A removable ring is held on one side by this catch, which must shut by itself as the ring is lowered and open with one finger. Take the pivot, a 4 mm shoulder screw, as datum. The ring's tongue is 3 mm thick, its top lies 7.5 mm above the pivot when seated, and its edge ends 0.5 mm outside the pivot's line. The catch sits in a jaw 18 mm wide, whose floor is 1 mm above the pivot and begins 4 mm inward of it; below the floor a wall goes down. A separate thumb plate on the outside, with two M2 screws 9.5 mm apart and 6 mm below the pivot, carries the return spring. The ring can lift with 85 N here. 200 a year, indoors.

A catch that carries 85 N must not be cammed open by it. The hook therefore bears on the tongue almost straight above the pivot, with 1.3 mm of overlap, and the pull has hardly any lever.

The body is milled from 6061, 17.6 mm wide, which leaves 0.2 mm on each side in the jaw. Behind the hook's throat 3 mm of metal remains. With the load 2.65 mm off its middle, bending gives 85 x 2.65 / 26.4 = 8.5 MPa.

Above the hook a ramp stands 25° from upright, so the descending tongue pushes the catch aside. A nose rests on the jaw's floor when the catch is shut, and sets the hook's place. The lower inner face is cut at 13° and lies flat on the wall when the catch is open. By then the hook has moved back 1.8 mm, past its overlap. Two M2 threads take the thumb plate.

The hook's underside lies 7.7 mm above the pivot, 0.2 mm over the top of the seated tongue. At 7.5 mm, level with the tongue, there is no play, and a tongue 0.1 mm too high keeps the hook out; with the 0.2 mm, the catch still shuts over such a tongue. The price is that the ring can lift 0.2 mm before the hook holds it.

CAD program (CadQuery, mm):

```python
"""Latch. The solid's origin is the pivot, with x inward and y up; the places in the constants count from the ring's axis, 80 inward of the pivot and 18 above it."""

import math
import cadquery as cq

NEAR_V = -6
SEAT_Y = -76
JAW_V = -17
PIVOT_Y = -80
PIVOT_V = -18
PIVOT_D = 4
LATCH_BORE = PIVOT_D + 0.05
LATCH_W, LATCH_BACK, LATCH_FACE, LATCH_FOOT, LATCH_OPEN = 17.6, -84, -76.6, -27, 13
LATCH_NOSE = -75  # rests on the jaw's floor when the latch is shut
HOOK_Y, HOOK_V, HOOK_RAMP, THROAT_Y, THROAT_H = -79.2, -10.3, 25, -81, 4.5  # the hook shuts 0.2 over the seated tongue
TAIL_SCREW_X = 4.75
TAIL_SCREW_V = -24


def near(*points):
    """The upright edges nearest to two corners of the outline."""
    first, second = (cq.selectors.NearestToPointSelector((x, y, 0)) for x, y in points)
    return first + second


def latch_outline():
    """Seen from the front, about the pivot."""
    back, face, nose, seat, tip, throat = (
        y - PIVOT_Y for y in (LATCH_BACK, LATCH_FACE, LATCH_NOSE, SEAT_Y, HOOK_Y, THROAT_Y)
    )
    top, foot, jaw, hook = (v - PIVOT_V for v in (NEAR_V, LATCH_FOOT, JAW_V, HOOK_V))
    c, s = math.cos(math.radians(LATCH_OPEN)), math.sin(math.radians(LATCH_OPEN))
    heel = ((seat + foot * s) / c, foot), (face, (face * c - seat) / s)  # lies flat on the wall below the jaw's floor when the latch is open
    crest = tip - (top - hook) * math.tan(math.radians(HOOK_RAMP))
    return [
        (back, foot),
        *heel,
        (face, jaw),  # under the nose
        (nose, jaw),
        (nose, hook - THROAT_H),
        (throat, hook - THROAT_H),  # under the hook
        (throat, hook),
        (tip, hook),
        (crest, top),
        (back, top),
    ]


outline = latch_outline()

latch = (
    cq.Workplane("XY")
    .polyline(outline)
    .close()
    .extrude(LATCH_W / 2, both=True)
    .edges("|Z")
    .edges(near(outline[-1], outline[1]))
    .fillet(1)
    .faces(">Z")
    .workplane(origin=(0, 0, 0))
    .hole(LATCH_BORE)
)

tail_screws = (
    cq.Workplane("YZ")
    .pushPoints([(TAIL_SCREW_V - PIVOT_V, s * TAIL_SCREW_X) for s in (-1, 1)])
    .circle(2 / 2)
    .extrude(LATCH_W, both=True)
)

result = latch.cut(tail_screws)
```
